This lid closes the cord box in a prosthetic hand, ten a year. Datum: axis of pin A at the lid's top face; x toward the fingers, y toward the little finger, in mm; seen from above, y lies to the right of x. Pins A and B (0, 18.4), both 3 mm, end flush with the top in a 0.3 chamfer and pull on the lid with about 70 and 50 N, mainly toward the fingers. The box spans x -6.8 to 55.8 and y -16.4 to 16.5, with a corner round B to y 24.5. It offers M2 screws at (44.5, 1.3) and (16.2, 0), and a flush key at x 23.2 to 31.2, 4 wide about y 0. A circuit board lies 2 above, over x 2.8 to 60.8 and y -16.7 to 14.8, with M2 screws at (5.5, -14), (49.1, 12) and (49.1, -1). A display centred at (38.8, 19.5) has its underside 12 above. A 22 mm motor lies alongside, its axis at y 32.7 and top-face height.

One piece covers the cords, steadies the pins and carries board and display. Ten a year with this many heights suit filament printing, flat side down, in ASA.

The sheet is 1.2 mm thick. Pin A's chamfer leaves 0.9 mm of that to bear on, so it presses on its hole with 70 / (3 × 0.9) = 26 MPa, which ASA can bear. The pull toward the fingers goes into the key: its window is close at the wrist-side edge and has 0.3 mm of play at the other sides, so it always bears where the load comes.

Three 5.2 mm standoffs hold the board 2 mm up, and with the sheet they give 3.2 mm for M2 inserts. Two plain studs support it elsewhere. The box screws are countersunk in 0.4 mm pads, below the board.

Two posts, 3 mm thick and 21 mm apart, rise to 10.9 mm, which leaves 1.1 mm for squeezed foam under the display. Each stands on a 4 mm stem beside the motor and leans out over it at 45°, clear of the case and printable without support.

CAD program (CadQuery, mm):

```python
"""Differential lid.

z = 0 is its top face. x = 0 is at the hand's wrist, with the fingers toward -x and the little finger toward +y.
Pin A stands at RETURN, pin B at INLET.
"""

import cadquery as cq

GAP = 0.3  # between printed faces that pass each other
COVER_TOP = 16
BOSS_D = 7
INSERT_D = 3
CLEAR_M2 = 2.4
SINK_D = 4.5
PIN_D = 3
PITCH_R = 4.6  # of the cord on every small pulley
INLET = (-13.8, 7.1)
RETURN = (INLET[0], INLET[1] - 4 * PITCH_R)
LANE_FRONT = -68
LID_T = 1.2
BOX_WALL = 1.6
BOX_FRONT, BOX_BACK, BOX_NEAR, BOX_FAR, BOX_EAR = LANE_FRONT - BOX_WALL, -7, -27.7, 5.2, 13.2
EAR = [(BOX_BACK, BOX_EAR), (-17.3, BOX_EAR), (-22, BOX_FAR), (BOX_FRONT, BOX_FAR), (BOX_FRONT, -26.2), (-65, BOX_NEAR)]
EAR_R = BOX_EAR - INLET[1]  # its corner follows the inlet pulley
LID_PLAN = [*EAR, (BOX_BACK, BOX_NEAR)]
BOX_SCREWS = [(-58.3, -10), (-30, RETURN[1])]
KEY_X, KEY_L, KEY_W = -41, 8, 4  # stands through the lid, and takes the pull on the tops of the fixed pins
LID_PAD, REST_D, LID_PIN_D = 0.4, 2.5, PIN_D + 0.03
BOARD_AT = (-74.6, -28, 2)
BOARD_HOLES, BOARD_RESTS, STANDOFF_D = [(55.3, 2.7), (11.7, 28.7), (11.7, 15.7)], [(7.5, 3), (45, 29)], 5.2
PANE_T = 1.5
PANE_LEDGE = 0.9
DISPLAY_AT = (-52.6, 8.2, COVER_TOP - PANE_T - PANE_LEDGE)
DISPLAY_T = 1.6
POST_PITCH, POST_T, POST_Y, POST_STEM = 21, 3, (4, 14), 4  # two posts on the lid carry it, so the cover lifts off and leaves it plugged in
POST_X = [DISPLAY_AT[0] + side * POST_PITCH / 2 for side in (-1, 1)]
FOAM_T, FOAM_SQUEEZE = 1.5, 0.4
POST_TOP = DISPLAY_AT[2] - DISPLAY_T - FOAM_T + FOAM_SQUEEZE
BOARD_SCREWS, LID_RESTS = ([(BOARD_AT[0] + x, BOARD_AT[1] + y) for x, y in places] for places in (BOARD_HOLES, BOARD_RESTS))


lid = (
    cq.Workplane("XY")
    .polyline(LID_PLAN)
    .close()
    .extrude(-LID_T)
    .edges(cq.selectors.NearestToPointSelector((*EAR[1], -LID_T / 2)))
    .fillet(EAR_R)
)
lid = (
    lid.copyWorkplane(cq.Workplane("XY"))
    .pushPoints(BOARD_SCREWS)
    .circle(STANDOFF_D / 2)
    .extrude(BOARD_AT[2])
    .copyWorkplane(cq.Workplane("XY", origin=(0, 0, BOARD_AT[2])))
    .pushPoints(BOARD_SCREWS)
    .hole(INSERT_D)
)
lid = (
    lid.copyWorkplane(cq.Workplane("XY"))
    .pushPoints(LID_RESTS)
    .circle(REST_D / 2)
    .extrude(BOARD_AT[2])
)

near, far = POST_Y
knee = POST_TOP - 1 - (far - near - POST_STEM)
for x in POST_X:
    post = (
        cq.Workplane("YZ", origin=(x, 0, 0))
        .polyline([(near, -LID_T), (near + POST_STEM, -LID_T), (near + POST_STEM, knee), (far, POST_TOP - 1), (far, POST_TOP), (near, POST_TOP)])
        .close()
        .extrude(POST_T / 2, both=True)
    )
    lid = lid.union(post)

lid = (
    lid.copyWorkplane(cq.Workplane("XY"))
    .pushPoints(BOX_SCREWS)
    .circle(BOSS_D / 2 - 0.5)
    .extrude(LID_PAD)
    .copyWorkplane(cq.Workplane("XY", origin=(0, 0, LID_PAD)))
    .pushPoints(BOX_SCREWS)
    .cskHole(CLEAR_M2, SINK_D, 90)
)
lid = lid.copyWorkplane(cq.Workplane("XY")).pushPoints([INLET, RETURN]).hole(LID_PIN_D)
# the key's window, close at its rear edge only
lid = (
    lid.copyWorkplane(cq.Workplane("XY"))
    .pushPoints([(KEY_X - GAP / 2, RETURN[1])])
    .rect(KEY_L + GAP, KEY_W + 2 * GAP)
    .cutBlind(-LID_T)
)

result = lid
```
